This part bolts to a bench and carries the swinging head of a drill sharpening jig. Datum P lies on the pivot pin's axis, 51 mm above the bench; the axis leans 6° toward the grinding wheel.

- Hold a 9.5 mm steel pin that runs 37 mm down from P, without play, while it turns by hand. Its collar starts 2.2 mm above P.
- A spring plate presses the pin from the side away from the wheel, with 450 N (650 N at most). Two M5 × 8 screws hold it, 17 mm below P and 14.5 mm to each side, on faces that fall back 5° from a ridge 4.55 mm off the axis.
- Head load: 40 N away from the wheel, 109 mm above P.
- Bench fixing: one M10 or 3/8 inch bolt, 20 mm washer, 25 N m, with 15 mm of adjustment toward the wheel.
- Footprint 100 × 50 mm, ending within 24 mm of P on the wheel side.
- Low cost; 20,000 a year.

The pin must have no play, so it lies in a 90° V and its tip stands on a step. A zinc die casting gives both without machining, and 20,000 a year pays for the die. The body is open underneath with 1.5 mm walls, and its outer sides have 1.5° of draft.

The bench bolt is the heavy load: 25 N m makes about 12.5 kN. The 20 mm washer bears on 87 mm² of raised rim, which is 144 MPa. The slot's side walls are therefore 3.2 mm thick and run straight down to the bench. The slot is 10.5 mm wide and 35 mm long, and the washer can move about 21 mm before it meets the pin's step.

Behind the sloping faces, solid pads leave 6.9 mm of M5 thread, drilled and tapped after casting. Webs 2.2 mm thick tie the foot to the pads and the groove. The base measures 79 × 43 mm.

The model, in FreeCAD:

```python
"""Base. The origin lies on the bench, 51 mm below datum P and 6.8 mm farther from the wheel; x points toward the wheel, z up."""

import FreeCAD as App
import Part
from FreeCAD import Vector
from math import atan, cos, pi, radians, sin, sqrt, tan

X, Y, Z = Vector(1, 0, 0), Vector(0, 1, 0), Vector(0, 0, 1)


def place(x, y, z, axis=Z, angle=0):
    """A placement at a point, turned about an axis."""
    return App.Placement(Vector(x, y, z), App.Rotation(axis, angle))


DRAFT = 1
WALL = 1.5  # of the cored castings
LEAN = 6
PIVOT_X = 6.8
POST_H = 51
PIN_D = 9.5
PIN_BELOW = 37
BASE_FRONT, BASE_BACK, FOOT_H, BASE_R, BASE_DRAFT, BASE_EDGE = -51, 22.5, 10, 4, 1.5, 1.2
BASE_W = 43
PANEL_W, PANEL_STEP, PANEL_BOW = 26, 1.5, 4.2
RIBS, RIB_R, RIB_PITCH, RIB_H = 5, 1.2, 4, 44
SLOT_X, SLOT_L, SLOT_W, RIM_W, RIM_H = -24, 35, 10.5, 2.5, 1  # takes an M10 or 3/8 in bench bolt with its washer
SLOT_WALL = 3.2  # the slot's side walls carry the bolt's washer straight down to the bench
STEP_X, STEP_W, STEP_EDGE = -5, 14, 0.8
ROOF, ROOF_X = 5, -4.55  # the post's face falls away from the pin on both sides
PLATE_H = 25.5
PLATE_R = 12
TENSION_Y = 14.5
TENSION_Z = -17
PLATE_X = -PIN_D / 2 - PLATE_R * (1 / cos(radians(ROOF)) - 1)  # it lies on the pin, 0.25 clear of the post
PAD_H, PAD_T = 5, 8.2  # behind the tension screws
WEB_FROM, WEB_TO, WEB_T, WEB_Y = -14, 5.5, 2.2, (4.6, 19.5)  # webs tie the foot to the pin's groove and to the screw pads
PIVOT = place(PIVOT_X, 0, POST_H, Y, LEAN)
PLATE = PIVOT * place(PLATE_X, 0, TENSION_Z, Y, -90)
FLANKS = [place(0, 0, 0, X, -side * ROOF) * place(0, side * TENSION_Y, 0) for side in (-1, 1)]
BASE_HOLES = [PLATE * flank * place(0, 0, PLATE_X - ROOF_X) for flank in FLANKS]


def above(placement):
    """All the space above the xy plane of a placement."""
    space = Part.makeBox(400, 400, 400, Vector(-200, -200, 0))
    space.Placement = placement
    return space


def rounded(x, y, length, width, r):
    """The corners of a rounded rectangle: centre, radius, and the angles where each arc starts and ends."""
    i, j = length / 2 - r, width / 2 - r
    return [
        (x - i, y - j, r, 180, 270),
        (x + i, y - j, r, 270, 360),
        (x + i, y + j, r, 0, 90),
        (x - i, y + j, r, 90, 180),
    ]


def slot(length, width):
    """The two round ends of a slot around the bench bolt."""
    r = width / 2
    return [
        (SLOT_X - length / 2 + r, 0, r, 90, 270),
        (SLOT_X + length / 2 - r, 0, r, -90, 90),
    ]


def drafted(corners, z, height, draft):
    """A solid on an outline of round corners. It narrows upwards when the draft is positive."""
    wires = []
    for level, inset in ((z, 0), (z + height, height * tan(radians(draft)))):
        arcs = [
            [
                Vector(x + (r - inset) * cos(radians(a)), y + (r - inset) * sin(radians(a)), level)
                for a in (start, (start + end) / 2, end)
            ]
            for x, y, r, start, end in corners
        ]
        edges = []
        for arc, following in zip(arcs, arcs[1:] + arcs[:1]):
            edges.append(Part.Arc(*arc).toShape())
            edges.append(Part.LineSegment(arc[2], following[0]).toShape())
        wires.append(Part.Wire(edges))
    return Part.makeLoft(wires, True, True)


def drilled(mouth, d, depth, tap, tap_depth):
    """A drilled and tapped hole that runs down the z axis of its mouth. Threads stand at their major diameter."""
    r = d / 2
    profile = Part.makePolygon([
        Vector(x, 0, z)
        for x, z in (
            (0, -0.5), (tap / 2, -0.5), (tap / 2, tap_depth),
            (r, tap_depth), (r, depth), (0, depth + 0.6 * r), (0, -0.5),
        )
    ])
    drill = Part.Face(profile).revolve(Vector(0, 0, 0), Z, 360)
    drill.Placement = mouth * place(0, 0, 0, X, 180)
    return drill


def base_body(inset=0):
    """Foot and post, or the room inside them when inset by a wall."""
    half, front, back, radius = BASE_W / 2 - inset, BASE_FRONT + inset, BASE_BACK - inset, BASE_R - inset
    panel, fall = PANEL_W / 2 - inset / 2, BASE_W * tan(radians(ROOF))
    height = POST_H + 3

    # The panel's flanks run on to a nose, which the bow then cuts off
    foot = panel + PANEL_STEP
    tiny = 0.001  # the inner corners are sharp at the bench and open upwards
    shift = tiny * (sqrt(2) - 1)
    corners = rounded((front + back) / 2, 0, back - front, 2 * half, radius)
    corners[2:2] = [
        (back + tiny, -foot - shift, -tiny, 0, -45),
        (back + foot - BASE_R * sqrt(2), 0, BASE_R, -45, 45),
        (back + tiny, foot + shift, -tiny, 45, 0),
    ]
    body = drafted(corners, 0, height, BASE_DRAFT)
    rise = PANEL_BOW - PANEL_STEP
    bow_r = (panel ** 2 + rise ** 2) / (2 * rise)
    centre = Vector(back + PANEL_BOW - bow_r, 0, 0)
    bow = Part.makeCone(bow_r, bow_r - height * tan(radians(BASE_DRAFT)), height, centre)
    bow.rotate(centre, Z, 180)  # keeps the seam off the panel
    nose = Part.makeBox(foot + 3, 2 * foot, height, Vector(back - 3, -foot, 0)).cut(bow)
    body = body.cut(nose).cut(above(PIVOT * place(0, 0, -inset)))

    air = Part.Face(Part.makePolygon([
        Vector(x, y, -POST_H)
        for x, y in ((0, 0), (fall, BASE_W), (-90, BASE_W), (-90, -BASE_W), (fall, -BASE_W), (0, 0))
    ])).extrude(Vector(0, 0, 2 * POST_H))
    air.Placement = PIVOT * place(ROOF_X + inset, 0, 0)
    return body.cut(air.common(above(place(0, 0, FOOT_H - inset))))


def pin_groove(grow=0):
    """The 90 degree V in which the pivot pin lies, down to the step that carries it."""
    apex, side = (PIN_D / 2 + grow) * sqrt(2), PIN_D / 2 + grow
    r = 1.5 + grow
    start = Vector(apex - r / sqrt(2), r / sqrt(2), 0)
    end = Vector(apex - r / sqrt(2), -r / sqrt(2), 0)
    walls = Part.makePolygon([
        start, Vector(apex - side, side, 0), Vector(-PIN_D, side + 3, 0),
        Vector(-PIN_D, -side - 3, 0), Vector(apex - side, -side, 0), end,
    ])
    root = Part.Arc(end, Vector(apex - r * (sqrt(2) - 1), 0, 0), start).toShape()
    vee = Part.Face(Part.Wire(walls.Edges + [root])).extrude(Vector(0, 0, POST_H))
    vee.Placement = PIVOT * place(0, 0, -PIN_BELOW - grow)
    return vee


def bench_slot(length, width, height):
    """A slot around the bench bolt that widens upwards."""
    return drafted(slot(length, width), 0, height, -2 * DRAFT)


def web(y, top):
    """A web in the hollow, thicker towards its top."""
    outline = rounded((WEB_FROM + WEB_TO) / 2, y, WEB_TO - WEB_FROM, WEB_T, 0.6)
    return drafted(outline, 0, top, -1.5 * DRAFT)


def base_room():
    """The hollow under the base."""
    room = base_body(WALL).cut(pin_groove(WALL))
    for y in (-TENSION_Y, TENSION_Y):
        pad = Part.makeBox(PAD_T, BASE_W / 2, PLATE_H, Vector(0, y - BASE_W / 4, 0))
        pad.Placement = PIVOT * place(ROOF_X, 0, TENSION_Z - PAD_H)
        room = room.cut(pad)
    room = room.cut(bench_slot(SLOT_L + 2 * WALL, SLOT_W + 2 * SLOT_WALL, FOOT_H))
    room = room.makeFillet(0.5, [e for e in room.Edges if e.CenterOfMass.z > 0.1])
    for y, top in zip(WEB_Y, (POST_H - PIN_BELOW, POST_H + TENSION_Z)):
        room = room.cut(web(-y, top)).cut(web(y, top))
    return room


def is_rounded(edge):
    """Whether an edge of the foot or post gets the outer fillet."""
    c = edge.CenterOfMass
    return (
        c.z > FOOT_H - 1
        and (abs(c.y) > 1 or c.x > BASE_BACK)
        and (c.x < BASE_BACK - 2 * BASE_R or c.z > RIB_H)
    )


machined = True

base = base_body()
base = base.makeFillet(BASE_EDGE, [e for e in base.Edges if is_rounded(e)])

# Ribs down the back of the post
rib_low, rib_high, rib_top, rib_edge = RIB_R + 0.2, RIB_R - 0.2, RIB_H + 1, RIB_R - 0.3
slope = atan((rib_low - rib_high) / rib_top)
middle = (pi / 2 + slope) / 2
reach = rib_edge / tan(middle)
# Drawn on the -x side, so that the seam lies inside the post
arc_low = Vector(-rib_high - reach * sin(slope), 0, rib_top - reach * cos(slope))
arc_mid = Vector(
    -rib_high + reach - rib_edge * cos(middle), 0, rib_top - rib_edge + rib_edge * sin(middle)
)
arc_high = Vector(-rib_high + reach, 0, rib_top)
rib_sides = Part.makePolygon([
    arc_high, Vector(0, 0, rib_top), Vector(0, 0, 0), Vector(-rib_low, 0, 0), arc_low,
])
rib_profile = Part.Face(Part.Wire(rib_sides.Edges + [Part.Arc(arc_low, arc_mid, arc_high).toShape()]))
for y in (RIB_PITCH * (i - RIBS // 2) for i in range(RIBS)):
    x = BASE_BACK + PANEL_BOW - (PANEL_BOW - PANEL_STEP) * (2 * y / PANEL_W) ** 2 - 0.2
    rib = rib_profile.revolve(Vector(0, 0, 0), Z, 360)
    rib.Placement = place(x, y, -1, Y, -BASE_DRAFT)
    base = base.fuse(rib)
base = base.common(above(place(0, 0, 0)))

# Step under the pin, and rim of the bench slot
step = drafted(rounded(STEP_X + PIN_D / 2, 0, PIN_D, STEP_W, 2), FOOT_H, FOOT_H, 2 * DRAFT)
step = step.cut(above(PIVOT * place(0, 0, -PIN_BELOW)))
base = base.fuse(step)
lean = PIVOT.Rotation.multVec(Z)
leaning = [
    f for f in base.Faces
    if isinstance(f.Surface, Part.Plane) and f.Surface.Axis.cross(lean).Length < 1e-4
]
step_top = min(leaning, key=lambda f: f.CenterOfMass.z)
base = base.makeFillet(STEP_EDGE, step_top.Edges)
rim = drafted(slot(SLOT_L + 2 * RIM_W, SLOT_W + 2 * SLOT_WALL + 1.5), FOOT_H, RIM_H, 20)
base = (
    base.fuse(rim)
    .cut(bench_slot(SLOT_L, SLOT_W, FOOT_H + RIM_H))
    .cut(pin_groove())
    .cut(base_room())
)
if machined:
    for mouth in BASE_HOLES:
        base = base.cut(drilled(mouth, 4.2, 12, tap=5, tap_depth=10))

result = base.removeSplitter()
Part.show(result)
```
